The bed of a small press is a 14 mm structural steel plate between two side plates whose inner faces are 176 mm apart. At each stroke the tools press down on its middle with up to 20 kN. We need a stiffener under that point that carries the force to both side plates, so that the crimp height stays true.

Take the bed's underside as z = 0 and the ram's axis as x = y = 0. The side plates' faces are at x = ±88. The foot plate lies at z = −34. Threaded holes open through the bed at y = −30 and y = 38 and must stay free. The frame round it is a weldment, painted when complete. Yearly need: 600.

A plain bar from one side plate to the other does this, sawn from flat stock: 176 mm long, 25 wide and 20 high, in the same weldable S355 class as its surroundings. There is nothing to machine.

It works together with the bed above it, to which it is welded along both long sides; welds at its ends alone would not do. Counting only a 50 mm strip of the bed, the rib raises the second moment of area from about 11,400 to 112,000 mm⁴, nearly ten times. As a beam on two free supports, 20 kN in the middle gives 880 N m, and 156 N/mm² at the rib's lower edge; the welded ends will lower that. The bar's sides lie at y = ±12.5, well clear of the threaded holes, and 14 mm remain above the foot.

The model, in CadQuery:

```python
"""Bed rib. Carries the crimping force from the bed's middle to the side plates"""

import cadquery as cq

FRAME_W, SIDE_T = 200, 12
OUTER = FRAME_W / 2
INNER = OUTER - SIDE_T
BED_RIB = (25, 20)  # width and height, under the anvil

rib = cq.Workplane("XY").rect(2 * INNER, BED_RIB[0]).extrude(-BED_RIB[1])

result = rib
```
